An air actuator needs a seal that moves 76 mm without rubbing. All distances are forward from the piston's flat rear face.

The piston is 37.3 mm in radius at that face, with a 4 mm edge radius, and 38 mm at its mouth, 65 mm forward. Around it is a fixed bore of 44.5 mm radius, narrowing slightly forward. The outer edge is clamped in a ring groove between radii 45.6 and 48.5 mm. The groove's floor is 57.5 mm forward, and the closing shell stops at 55 mm. A lip 56 mm forward separates groove and bore. Ribs in the closing shell stand 1 mm behind the piston's rear face; at rest the return spring presses the piston towards them, with the seal between.

These positions are with the piston at rest; it travels forward. Clean, dry air at up to 207 kPa acts from the rear, from −29 to 82 °C. The piston's centre screw must not become a leak path. Life sought is 100,000 strokes; 4,000 pieces a year.

A hat of rubber can roll from the piston onto the bore, so nothing slides. As it crosses, its wall stretches from about 38 to 44.5 mm radius, some 17%. Plain neoprene follows that without fabric.

The sheet is 1 mm thick. Across the 6.5 mm gap, 207 kPa gives 0.207 × 6.5 / 2 / 1 = 0.7 MPa. Life at that stress, and in the cold, has to be tested.

I mould it with its fold already formed, as it lies at rest. The crown is closed, so the piston's screw stays on the side without pressure.

The bead is 3.1 mm long and 2.2 mm wide. The 2.5 mm groove squeezes it by a fifth, and the 2.9 mm width leaves room for it to bulge. It is pressed from a blank in a mould parted round the bead's side, so the flash stays off the two sealing ends.

The model, in OpenSCAD:

```openscad
// Rolling diaphragm. Beaded rolling diaphragm, moulded with its fold, as it lies at rest. z points rearward, and the piston's rear face lies at z = 146.

$fn = 180;

WALL = 3;
DRAFT = tan(1);
RIB_DRAFT = tan(0.6);
FRONT_R = 46;
// bead groove's floor, its lip and the cap's end
GROOVE_Z = 88.5;
LIP_Z = 90;
SPIGOT_Z = 91;
GROOVE_R = 45.6;
SOCKET_R = 48.5;
REST_Z = 147;
DIAPHRAGM_T = 1;
FOLD_Z = 85.5;
// free size: the spigot squeezes it by a fifth
BEAD_W = 2.2;
BEAD_H = 3.1;
PISTON_R = 38;
SKIRT_Z = 81;
CROWN_EDGE_R = 4;
CROWN_Z = REST_Z - DIAPHRAGM_T;
ARC_STEPS = 24; // segments in each fillet

// The housing's outer radius.
function outside_r(z) = FRONT_R + z * DRAFT;

// The housing's bore, onto which the diaphragm rolls.
function bore_r(z) = outside_r(z) - WALL;

// The piston's outer radius.
function skirt_r(z) = PISTON_R - (z - SKIRT_Z) * RIB_DRAFT;

function xy(p) = [p[0], p[1]];
function unit(v) = v / norm(v);

// Points of the arc of radius r that rounds corner p between its neighbours a and b.
function arc(a, p, b, r) =
    let (
        u = unit(a - p),
        v = unit(b - p),
        half = acos(u * v) / 2,
        centre = p + unit(u + v) * r / sin(half),
        from = p + u * r / tan(half) - centre,
        start = atan2(from[1], from[0]),
        sweep = -sign(cross(u, v)) * (180 - 2 * half)
    )
    [for (i = [0 : ARC_STEPS])
        let (angle = start + sweep * i / ARC_STEPS)
        centre + r * [cos(angle), sin(angle)]];

// A closed outline through [u, v] or [u, v, fillet radius].
module profile(corners) {
    n = len(corners);
    polygon([
        for (i = [0 : n - 1])
            let (p = corners[i])
            each len(p) == 3
                ? arc(xy(corners[(i + n - 1) % n]), xy(p), xy(corners[(i + 1) % n]), p[2])
                : [p]
    ]);
}

t = DIAPHRAGM_T;
bead_r = (GROOVE_R + SOCKET_R) / 2;
inner = skirt_r(FOLD_Z);
outer = bore_r(FOLD_Z);
fold = (outer - inner) / 2 - 0.1;

module hat() {
    profile([
        [0, CROWN_Z],
        [skirt_r(CROWN_Z), CROWN_Z, CROWN_EDGE_R],
        [inner, FOLD_Z, fold],
        [outer, FOLD_Z, fold],
        [bore_r(LIP_Z), LIP_Z, 0.8],
        [bead_r, LIP_Z],
        [bead_r, LIP_Z + t],
        [bore_r(LIP_Z) - t, LIP_Z + t, 0.8 + t],
        [outer - t, FOLD_Z + t, fold - t],
        [inner + t, FOLD_Z + t, fold - t],
        [skirt_r(CROWN_Z) + t, REST_Z, CROWN_EDGE_R + t],
        [0, REST_Z]
    ]);
}

module bead() {
    translate([bead_r, (GROOVE_Z + SPIGOT_Z) / 2])
        hull()
            for (side = [-1, 1])
                translate([0, side * (BEAD_H - BEAD_W) / 2])
                    circle(d = BEAD_W, $fn = 96);
}

module diaphragm() {
    rotate_extrude()
        union() {
            hat();
            bead();
        }
}

diaphragm();
```
